The gripper's air valves ride on the robot's tool plate and stay there when the gripper comes off. They need a carrier; 40 a year.

Datum: centre of the tool plate's top face, z up. Two M6 threads are free there, at x 50 and 110, y −103; the plate's edge is at y −115. A round flange, 200 mm across, stands on the same face.

Carry three valve blocks, each 60 x 90 and 127 high, 0.9 kg, with two M5 threads 60 apart underneath. Their hoses leave downward from the middle. Add three pressure switches, 56 x 44, 70 g, with an M16 neck and nut.

Coiled hoses sweep above z 14, out to 232 mm from the centre. The picking heads below z −133 reach y −115. Expect 3 g when the arm stops.

The coiled hoses forbid anything tall beside the flange, so the valves have to hang low. I fold one strip of 3 mm aluminium, 260 mm long, into steps: a tab on the tool plate, a web down, a shelf, and a lip. 5052 takes the 4 mm inside bends without cracking.

The shelf's top lies at z −130. The valves then end at −3, under the hoses. The web stands 18.5 mm clear of the picking heads.

The blocks sit 85 mm apart, each over a 32 mm hole for its hoses. The switches go through the lip in line with them, so each has a short hose.

One corner of the tab is cut away on a slant, where it would run into the round flange.

Valves, switches and shelf at 3 g bend the tab at its screws with about 11 N m. Even if only 100 mm of its width bears that, the stress is about 73 MPa, less than half of what this alloy yields at.

CAD program (build123d, mm):

```python
"""Valve shelf."""

from build123d import *

CLEARANCE = {3: 3.4, 4: 4.5, 5: 5.5, 6: 6.6, 8: 9, 10: 11, 12: 13.5, 16: 17.5, 20: 22}
HEAD = {3: 5.5, 4: 7, 5: 8.5, 6: 10, 8: 13, 10: 16, 12: 18, 16: 24, 20: 30}  # ISO 4762
VALVES_X, VALVES_Y, SHELF_Z = (35, 120, 205), -205, -130
UP, DOWN = Rot(0, 0, 0), Rot(180, 0, 0)
FRONT = Rot(90, 0, 0)
UNDER = (Align.CENTER, Align.CENTER, Align.MAX)


def lift(z):
    return Pos(0, 0, z)


def grid_of(dx, dy, at=UP):
    """Spots at the corners of a rectangle; a side of 0 gives a pair."""
    return [at * Pos(x, y) for x in sorted({-dx / 2, dx / 2}) for y in sorted({-dy / 2, dy / 2})]


def drilled(spots, d, depth):
    with Locations(*spots):
        Cylinder(d / 2, depth, align=UNDER, mode=Mode.SUBTRACT)


def cleared(spots, d, depth, sunk=0):
    """Clearance holes for screws of size d; sunk is the depth of their counterbores."""
    drilled(spots, CLEARANCE[d], depth)
    if sunk:
        drilled(spots, HEAD[d] + (2 if d > 6 else 1), sunk)


def outline(corners, plane=Plane.XY):
    """A face through corners (x, y) or (x, y, radius)."""
    with BuildSketch() as sketch:
        Polygon(*[c[:2] for c in corners], align=None)
        for x, y, radius in (c for c in corners if len(c) > 2):
            fillet(sketch.vertices().sort_by_distance((x, y, 0))[0], radius)
    face = sketch.faces()[0]
    return plane * (face if face.normal_at().Z > 0 else -face)


def folded(path, thick, plane, radius=None):
    """The section of a sheet bent along path, which runs through the middle of its thickness."""
    radius = radius or (thick if thick < 3 else thick + 1)
    points = [Vector(*p) for p in path]
    ways = [(b - a).normalized() for a, b in zip(points, points[1:])]
    left, right = [], []
    for point, a, b in zip(points, ways[:1] + ways, ways + ways[-1:]):
        out = Vector(-a.Y - b.Y, a.X + b.X) * (thick / 2 / (1 + a.dot(b)))
        turn = a.cross(b).Z
        for side, sign in ((left, 1), (right, -1)):
            corner = point + out * sign
            side.append((corner.X, corner.Y, radius if turn * sign > 0 else radius + thick) if abs(turn) > 1e-6 else (corner.X, corner.Y))
    return outline(left + right[::-1], plane)


SHELF_SPOTS = [Pos(x, -103) for x in (50, 110)]
SHELF_LIP = -268
SWITCHES = [Pos(x, SHELF_LIP - 1.5, SHELF_Z - 28) * FRONT for x in VALVES_X]


def valve_spots(x, z):
    return grid_of(0, 60, Pos(x, VALVES_Y, z) * DOWN)


with BuildPart() as part:
    extrude(folded([(-92, 1.5), (-135, 1.5), (-135, SHELF_Z - 1.5), (SHELF_LIP, SHELF_Z - 1.5), (SHELF_LIP, SHELF_Z - 50)], 3, Plane.YZ.offset(-10)), 260)
    extrude(outline([(-11, -91), (-11, -103), (20, -103, 5), (50, -91)]), 3, mode=Mode.SUBTRACT)
    cleared([lift(3) * s for s in SHELF_SPOTS], 6, 3)
    cleared([s for x in VALVES_X for s in valve_spots(x, SHELF_Z - 3)], 5, 3)
    drilled([Pos(x, VALVES_Y, SHELF_Z) for x in VALVES_X], 32, 3)
    drilled(SWITCHES, 16.5, 3)

result = part.part
```
